This is the right wall of a wafer dryer's shroud, which weighs about 16 kg and is lifted off upward by hand. With y counted from the plinth's front and z from the bench, in mm, it stands on a rim at z 43 and meets a front cover whose rear face leans from y 17.6 at z 43 to y 115.6 at z 598.5 and then rises upright, a fixed back panel at y 848 to 860 with M5 screws at z 330 and 660, a 12 mm roof with its top at z 722 and a rebate 3 mm deep for the wall's top edge, a bulkhead at y 122 to 134 above z 592, and a 15 mm skirt at y 60 to 800, z 21 to 104, with its upper corners rounded to 5 mm; all are of polypropylene. Back panel, bulkhead and skirt reach 3 mm into the wall's inner face. A flush hatch, 336 × 496 × 4 mm with corners of 12 mm radius and six M4 screws 9 mm from its edges, is centred at y 670, z 370; 200 panels are needed a year.

All its neighbours are PP, so a panel of the same plastic can be hot-gas welded to roof, bulkhead and skirt. It is routed from 12 mm sheet in one outline, with the front edge following the cover's lean.

Rebates 3 mm deep on the inner face locate the neighbours for welding. A deeper one at the rear runs the full height, so the shroud can slide down over the edge of the fixed back panel. That edge reaches in 3 mm, so a rebate no deeper would leave no play to slide. This one is 3.5 mm deep, which gives 0.5 mm of play and leaves 8.5 mm of wall there. The left wall's designer is asked for the same depth, and the skirts' designer for 0.5 mm between each skirt's foot and the rim that it slides down behind.

The hatch lies in a recess of 337 × 497 mm, 4 mm deep, with 0.5 mm of play all round. The opening inside it is 300 × 460 mm. That leaves a ledge 8 mm thick, enough for threaded inserts in the six 5 mm holes.

Two grips, 110 × 34 mm, are cut at z 74, in front of the skirt. The skirt can be hollowed behind them for the fingers and still close the cabinet. With two more grips on the other side, each carries 16 × 9.81 / 4 = 39 N.

The part in CadQuery (millimetres):

```python
"""Right side panel. x runs rearward from the plinth's front, y up from the bench, and z outward from the panel's inner face."""

from math import cos, radians, tan
import cadquery as cq

SIDES = (-1, 1)


def moved(points, by):
    return [(x + by[0], y + by[1]) for x, y in points]


RUN_OUT = 6
CLEAR = {3: 3.4, 4: 4.5, 5: 5.5, 6: 6.6, 8: 9}
HEIGHT = 722
DEPTH = 860
TILT = 10
AXIS_Y = 54
AXIS_Z = 376
COS = cos(radians(TILT))
TAN = tan(radians(TILT))


def lean_y(z, d):
    """y of the leaning plane at depth d, at height z."""
    return AXIS_Y + d / COS + (z - AXIS_Z) * TAN


SHEET = 12
BACK_Y = DEPTH - SHEET
ROOF_Z = HEIGHT - SHEET
PLINTH_H, CREASE_Z, PANEL_D = 43, 598.5, 10
PANEL_BACK_D = PANEL_D + SHEET
SHROUD_Y = lean_y(CREASE_Z, PANEL_BACK_D)
HOUSED = 3
SLIDE_PLAY = 0.5  # between the rear rebate's floor and the fixed back panel's edge
DADO_R = 5
HOUSED_TOP = ROOF_Z + HOUSED
SKIRT_L = 740
SKIRT_Y = 430
SKIRT_TOP = 104
SIDE_SCREWS = [(DEPTH - SHEET / 2, z) for z in (330, 660)]  # y, z
GRIP = (110, 34)
GRIP_R = 12
GRIPS = [(s * 180, 74) for s in SIDES]
HATCH_AT, HATCH_W, HATCH_H, HATCH_T, HATCH_R, HATCH_LEDGE, HATCH_PLAY = (670, 370), 336, 496, 4, 12, 18, 0.5
HATCH_SCREWS = [(s * (HATCH_W - HATCH_LEDGE) / 2, i * (HATCH_H - HATCH_LEDGE) / 2) for i in (-1, 0, 1) for s in SIDES]
INSERT = 5
BULKHEAD_Y, BULKHEAD_Z = 122, 592
BACK_REBATE = (BACK_Y, DEPTH + RUN_OUT)
SIDE_DADOS = [  # x0, x1, y0, y1, depth
    (*BACK_REBATE, PLINTH_H - RUN_OUT, HOUSED_TOP + RUN_OUT, HOUSED + SLIDE_PLAY),
    (BULKHEAD_Y, BULKHEAD_Y + SHEET, BULKHEAD_Z - DADO_R, HOUSED_TOP + RUN_OUT, HOUSED),
    (SKIRT_Y - SKIRT_L / 2, SKIRT_Y + SKIRT_L / 2, PLINTH_H - RUN_OUT, SKIRT_TOP, HOUSED),
]


def block(w, h, z0, z1, places, radius):
    return (
        cq.Workplane("XY", origin=(0, 0, z0))
        .pushPoints(places)
        .rect(w, h)
        .extrude(z1 - z0)
        .edges("|Z")
        .fillet(radius)
    )


def pins(d, places):
    return cq.Workplane("XY").pushPoints(places).circle(d / 2).extrude(SHEET)


panel = (
    cq.Workplane("XY")
    .polyline([
        (lean_y(PLINTH_H, PANEL_BACK_D), PLINTH_H),
        (DEPTH, PLINTH_H),
        (DEPTH, HOUSED_TOP),
        (SHROUD_Y, HOUSED_TOP),
        (SHROUD_Y, CREASE_Z),
    ])
    .close()
    .extrude(SHEET)
)

for x0, x1, y0, y1, depth in SIDE_DADOS:
    panel = panel.cut(block(x1 - x0, y1 - y0, 0, depth, [((x0 + x1) / 2, (y0 + y1) / 2)], DADO_R))

result = (
    panel
    .cut(pins(CLEAR[5], SIDE_SCREWS))
    .cut(block(*GRIP, 0, SHEET, moved(GRIPS, (SKIRT_Y, 0)), GRIP_R))
    .cut(block(HATCH_W + 2 * HATCH_PLAY, HATCH_H + 2 * HATCH_PLAY, SHEET - HATCH_T, SHEET, [HATCH_AT], HATCH_R + HATCH_PLAY))
    .cut(block(HATCH_W - 2 * HATCH_LEDGE, HATCH_H - 2 * HATCH_LEDGE, 0, SHEET, [HATCH_AT], HATCH_R))
    .cut(pins(INSERT, moved(HATCH_SCREWS, HATCH_AT)))
)
```
